This part encloses the oil-filled motor of a submersible borehole pump. Heights are from its lower end.
- Stator core: 78.09 h6, 140 mm long, from 171.2 up. It must not turn at 3.7 N m and sheds its heat here.
- Lower housing: 77.9 mm across; its 45° edge starts 74 mm across at 135.2. It pushes down with about 110 N plus the bearings' spring preload.
- Upper housing: 77.9 mm from 358 to 371, 78.7 mm above. Its O-ring, 79 mm across when free, seals at 364 in a 78 mm bore. Its flange rests at 394. Three tapped M4 holes lie at 380.5, at 0, 120 and 240°.
- Diaphragm: the bevelled rim needs a stop between 12 and 15. Below it, a 73.6 mm cover enters from underneath, held by a snap ring of 3.2 mm wire centred at 2.6.
- Sandy well water outside, at the oil's pressure.
- 20,000 a year.

The oil has the well's pressure, so the wall only has to hold parts in place. I start from welded 304 tube, 80 × 1.2 mm, which stands up to well water. Broaching its bore to 78 H8 leaves a 1 mm wall.

At the loosest fit the core is 0.025 mm tight. That gives 0.025 / 78 × 200,000 = 64 MPa round the wall and 64 × 1 / 39 = 1.6 MPa on the core. With friction of 0.1 it holds about 210 N m.

Beads, foot and mouth are rolled, so no ring has to be welded in. Two beads stand 2.75 mm into the bore. The upper one's 45° flank is there to seat and centre the lower housing, and the lower one stops the diaphragm. A sharp corner on the housing, where its 45° edge reaches 77.9 mm, meets the 1.3 mm inside bend above the flank first and stops the housing about 0.24 mm high. So I ask the housing's designer to round that corner to 2 mm. The rounding then starts 76.7 mm across, while the flank runs straight up to 77.2 mm, so the flank carries the housing. The foot turns in to a 74 mm opening, which passes the cover and keeps the snap ring.

The mouth widens to 79 mm inside, so the O-ring passes the screw holes without being squeezed against their edges.

CAD program (CadQuery, mm):

```python
"""Motor shell."""

import math

import cadquery as cq

CLEARANCE = {3: 3.4, 4: 4.5, 6: 6.6}  # ISO 273 screw holes
SHELL_R, SHELL_T, SHELL_L = 40, 1, 394
MOUTH_Z, MOUTH_STEP, FOOT_R = 370, 0.5, 37
BEAD_Z, BEAD_DEPTH, BEAD_BEND = (15.5, 133.5), 3.5, 1.8
SHELL_SCREW_Z, SHELL_SCREW_ANGLES = 380.5, (0, 120, 240)
SHELL_SINK_D = 5.4


def radial(r, angle, z):
    """A place on a round wall, its z pointing outward."""
    c, s = math.cos(math.radians(angle)), math.sin(math.radians(angle))
    return cq.Plane(origin=(r * c, r * s, z), xDir=(0, 0, -1), normal=(c, s, 0))


def sheet_section(points, thickness, bend):
    """Half section of a formed wall, from its middle line."""
    points = [cq.Vector(x, z, 0) for x, z in points]
    runs = [(b - a).normalized() for a, b in zip(points, points[1:])]

    # Ends of the straight runs, each with the direction of its run
    stations = [(points[0], runs[0])]
    for corner, before, after in zip(points[1:-1], runs, runs[1:]):
        setback = bend * math.tan(before.getAngle(after) / 2)
        stations += [(corner - before * setback, before), (corner + after * setback, after)]
    stations.append((points[-1], runs[-1]))

    t = thickness / 2
    left = [(p.x - d.y * t, p.y + d.x * t) for p, d in stations]
    right = [(p.x + d.y * t, p.y - d.x * t) for p, d in stations]

    half = cq.Workplane("XZ").moveTo(*right[0])
    for side in (left, right[::-1]):
        half = half.lineTo(*side[0])
        for start, end in zip(side[1:-1:2], side[2:-1:2]):
            half = half.lineTo(*start).tangentArcPoint(end, relative=False)
        half = half.lineTo(*side[-1])
    return half.close()


r = SHELL_R - SHELL_T / 2
line = [(FOOT_R, SHELL_T / 2), (r, SHELL_T / 2)]
for z in BEAD_Z:
    line += [(r, z - BEAD_DEPTH), (r - BEAD_DEPTH, z), (r, z + BEAD_DEPTH)]
line += [(r, MOUTH_Z - 2), (r + MOUTH_STEP, MOUTH_Z), (r + MOUTH_STEP, SHELL_L)]
shell = sheet_section(line, SHELL_T, BEAD_BEND).revolve(360, (0, 0, 0), (0, 1, 0))
for a in SHELL_SCREW_ANGLES:
    shell = (
        shell.copyWorkplane(cq.Workplane(radial(SHELL_R + MOUTH_STEP, a, SHELL_SCREW_Z)))
        .pushPoints([(0, 0)])
        .cskHole(CLEARANCE[4], SHELL_SINK_D, 90, depth=3)
    )

result = shell
```
